Design the front cover of a small walking robot's left thigh. It moves with the thigh and also shields the knee.

From the hip pitch axis and the drive's mid-plane, in millimetres:
- The hip drive reaches 30 down and 10 forward and back. Plates on its sides have their faces 22 inward and 22 outward. From 29 down both step out to 24.
- 2 mm screws can enter the drive through the plates, 22.5 down: on the inner side 7.7 forward and 7.7 back, on the outer side 7.7 forward.
- Leads lie on the outer plate, up to 27.7 outward. Their plugs reach 24.2 down and 4.8 forward; from 25 to 28 down the leads stay within 3 forward.
- The hip's cap has a radius of 11.3 round the axis and runs up from it, as wide, to 21. Above that a bracket reaches 24.5 forward and back. Both stay with the hip while the thigh swings, from straight down, 40 degrees back and 90 forward.
- The knee axis is 52 down. The shin folds back by 120 degrees; its cover has a radius of 12.2 there, and its front guard, from 16 below the knee, stands 12 forward.
- The other leg begins beyond 28 inward.
- A 10 N poke at a lower corner must not break it or shake it loose.

Yearly need: 10,000.

The cover wraps three sides of the thigh and is open behind, so it slides on from the front. It is moulded in ABS with 1.6 mm walls; side pins in the mould form the screw holes.

The inner cheek lies on the inner plate and takes two screws. It ends about 26 mm down, before that plate steps out. On those alone, 10 N at the outer edge would twist the cover with a lever of over 50 mm. A third screw therefore holds the outer side. There the wall stands 7 mm off the plate to clear the leads, so a rib reaches in and carries a tab, about 1.7 mm thick, on the plate. The screw's head goes in through a 4.4 mm hole in the wall.

Below, the front runs on to 69 mm, 17 mm past the knee axis, and the back is cut away so that the shin can fold. At the top two horns flank an open notch. The front has a shallow dish and, under the knee's ridge, a groove.

CAD program (FreeCAD, mm):

```python
"""Left thigh cover. From the brief's datum x runs down, y forward and z inward."""

import math
import FreeCAD as App
import Part
from FreeCAD import Vector

FACE = 20.5
DISC_FACE = 22.5
MOUNT_Y = 7.7
CASE_MOUNTS = [(22.5, MOUNT_Y), (22.5, -MOUNT_Y)]
SHEET = 1.5
YOKE_T = 2
YOKE_FACE = DISC_FACE + YOKE_T
PLATE_W = 20.6
CLEAR_M2 = 2.2
JOGGLE_X = 29
WALL = 1.8
THIN_WALL = 1.6
RIB_DRAFT = 0.6
WELL_D = 4.4
GROOVE_SLOPE = 50
SHUT_OFF = 3
CAP_H = 5.5
SCREW_HEAD_H = 1.6
COVER_Z = YOKE_FACE + CAP_H  # outer face of the limb covers, from the limb's middle
THIGH_SIDE = [(13.5, 12.5), (20, 17.5), (47, 24), (69, 16.5)]
THIGH_REAR, THIGH_CHEEK, THIGH_BLEND = -10.8, 23.85, 4
THIGH_FRONT = [(11, -COVER_Z - 0.6), (50, -COVER_Z - 0.6), (69, -27), (69, 19), (40, THIGH_CHEEK), (11, THIGH_CHEEK)]
THIGH_BEVELS = [((44, 24, -23), (0, 1, -0.9)), ((44, 24, 18.5), (0, 1, 1)), ((12.3, THIGH_REAR, 0), (-1, math.tan(math.radians(SHUT_OFF)), 0))]
THIGH_SCOOP, SCOOP_BLEND = [(-30, -35), (39, -20.5), (39, 15.5), (-30, 30)], 14  # a shallow dish with a round lower end
SCOOP_FLOOR = ((20, 15.3, 0), (0.2, -1, 0))
THIGH_NOTCH = [(0, -26), (19.5, -20.5, 2), (19.5, 15.5, 2), (0, 21)]
KNEE_CUT = [(95, 12.4, 0), (47, 13.8, 10), (38, 4, 6), (28, -12, 0), (95, -12, 0)]
CHEEK_CUT = [(JOGGLE_X - 3, -12), (60, -12), (60, 11), (JOGGLE_X - 1, 11, 2)]  # the inner cheek ends before the plate steps out
THIGH_SCREW, THIGH_RIB_X, THIGH_TAB = CASE_MOUNTS[0], (25.4, 27.2), (19.5, 5.2)  # the outer screw, the rib, and the free corner of the tab on it
KNEE_LINE, KNEE_LINE_DEPTH = (5, 1.5, 2.2, 24, 1), 0.5  # a shallow groove below the ridge
FRONT = App.Placement(Vector(0, 0, 0), App.Rotation(Vector(1, 0, 0), 90))
TOP = App.Placement()


def corners(x, y, w, h, r=0):
    return [(x + i * w / 2, y + j * h / 2, r) for i, j in ((-1, -1), (1, -1), (1, 1), (-1, 1))]


def span(x0, x1, y0, y1, r=0):
    return corners((x0 + x1) / 2, (y0 + y1) / 2, x1 - x0, y1 - y0, r)


def anticlockwise(points):
    area = sum(a[0] * b[1] - b[0] * a[1] for a, b in zip(points, points[1:] + points[:1]))
    return points if area > 0 else points[::-1]


def outline(points, inset=0, z=0):
    """A wire through the corners (x, y, radius) at a level z, set in by inset."""
    points, ends = anticlockwise(list(points)), []
    for before, p, after in zip(points[-1:] + points[:-1], points, points[1:] + points[:1]):
        u = Vector(p[0] - before[0], p[1] - before[1], 0).normalize()
        v = Vector(after[0] - p[0], after[1] - p[1], 0).normalize()
        corner = Vector(p[0], p[1], z) + Vector(-u.y - v.y, u.x + v.x, 0) * (inset / (1 + u.dot(v)))
        radius = max(p[2] - inset * (1 if u.cross(v).z > 0 else -1), 0) if p[2:] and p[2] else 0
        half = u.getAngle(v) / 2
        run = radius * math.tan(half)
        middle = corner + (v - u).normalize() * (radius / math.cos(half) - radius)
        ends.append((corner - u * run, middle, corner + v * run))
    edges = []
    for (a, middle, b), (following, _, _) in zip(ends, ends[1:] + ends[:1]):
        if (b - a).Length > 1e-6:
            edges.append(Part.Arc(a, middle, b).toShape())
        if (following - b).Length > 1e-6:
            edges.append(Part.LineSegment(b, following).toShape())
    return Part.Wire(edges)


def pad(points, start, end, draft=0, on=TOP, inset=0):
    """Extrudes an outline from one level of a view to another; it narrows on the way by the draft."""
    profile = outline(points, inset, start)
    if draft:
        narrowed = inset + abs(end - start) * math.tan(math.radians(draft))
        solid = Part.makeLoft([profile, outline(points, narrowed, end)], True, True)
    else:
        solid = Part.Face(profile).extrude(Vector(0, 0, end - start))
    return solid.transformed(on.toMatrix())


def flanks(points, view, draft=None):
    """The planes (point, normal) that stand on a convex line in a view. With a draft the line is closed, and they lean in toward the viewer."""
    points, planes = anticlockwise(list(points)), []
    for a, b in zip(points, points[1:] + points[:draft is not None]):
        out = Vector(b[1] - a[1], a[0] - b[0], 0).normalize() + Vector(0, 0, math.tan(math.radians(draft or 0)))
        planes.append((view.multVec(Vector(a[0], a[1], 0)), view.Rotation.multVec(out)))
    return planes


def sculpted(planes, blend, inset=0):
    """The body behind all the planes with every edge blended, set in by inset."""
    body = Part.makeBox(700, 700, 700, Vector(-350, -350, -350))
    for point, normal in planes:
        beyond = Part.makeBox(3000, 3000, 1500, Vector(-1500, -1500, -blend))
        place = App.Placement(Vector(*point), App.Rotation(Vector(0, 0, 1), Vector(*normal)))
        body = body.cut(beyond.transformed(place.toMatrix()))
    rounded = body.Solids[0].makeOffsetShape(blend - inset, 1e-4, join=0)
    return Part.makeSolid(rounded.Shells[0])


def groove(size, depth, facet):
    """A shallow groove with sloping sides, in the facet that the top view shows as a line between two corners."""
    start, end = (Vector(x, y, 0) for x, y in facet)
    along = end - start
    out = Vector(0, 0, 1).cross(along)
    on = App.Placement(start, App.Rotation(along, out.cross(along), out, "ZXY"))
    return pad(corners(*size), 0, -depth, GROOVE_SLOPE, on)


def thigh_body(inset=0):
    rear = App.Placement(Vector(0, THIGH_REAR, 0), FRONT.Rotation)
    body = sculpted(flanks(THIGH_FRONT, rear, -RIB_DRAFT) + flanks(THIGH_SIDE, TOP) + THIGH_BEVELS, THIGH_BLEND, inset)
    body = body.common(Part.makeBox(200, 200, 200, Vector(-50, THIGH_REAR, -100)))
    return body.cut(sculpted(flanks(THIGH_SCOOP, FRONT, 0) + [SCOOP_FLOOR], SCOOP_BLEND, -inset))


def thigh_openings():
    """Room for the knee and the inner plate, and the notch between the two horns."""
    return [
        pad(KNEE_CUT, -55, 50),
        pad(CHEEK_CUT, 15, 50),
        pad(THIGH_NOTCH, -THIGH_REAR, -20, SHUT_OFF, FRONT, inset=-1),
    ]


def thigh_screw_way():
    """The outer screw's hole in the tab, and the way for its head through the cheek."""
    head, end = -FACE - SHEET - WALL - SCREW_HEAD_H, -2 * COVER_Z
    hole = Part.makeCylinder(CLEAR_M2 / 2, -FACE - head, Vector(*THIGH_SCREW, head))
    well = Part.makeCylinder(WELL_D / 2, head - end, Vector(*THIGH_SCREW, end))
    return hole.fuse(well)


def thigh_skin():
    return thigh_body().cut(groove(KNEE_LINE, KNEE_LINE_DEPTH, THIGH_SIDE[2:]))


def make_left_thigh_cover():
    """Two screws hold its inner cheek, and a third holds the tab of a rib on the outer plate."""
    seat = 0.15 - FACE - SHEET
    room = thigh_body(THIN_WALL)
    room = room.cut(pad(span(*THIGH_RIB_X, -35, seat), -25, -4, RIB_DRAFT, FRONT))
    room = room.cut(pad(span(THIGH_TAB[0], THIGH_RIB_X[1], seat - WALL - 0.3, seat), -25, -THIGH_TAB[1], RIB_DRAFT, FRONT))

    cover = thigh_skin().cut(room)
    for opening in thigh_openings():
        cover = cover.cut(opening)
    cover = cover.cut(pad(span(0, 17, 2.3 - COVER_Z, FACE + SHEET + 0.35), -THIGH_REAR, -PLATE_W / 2 - 0.1, RIB_DRAFT, FRONT))  # the hip servo and its plates
    for x, y in CASE_MOUNTS:
        cover = cover.cut(Part.makeCylinder(CLEAR_M2 / 2, 30 - FACE, Vector(x, y, FACE)))
    cover = cover.cut(thigh_screw_way())
    return cover.removeSplitter()


result = make_left_thigh_cover()
Part.show(result)
```
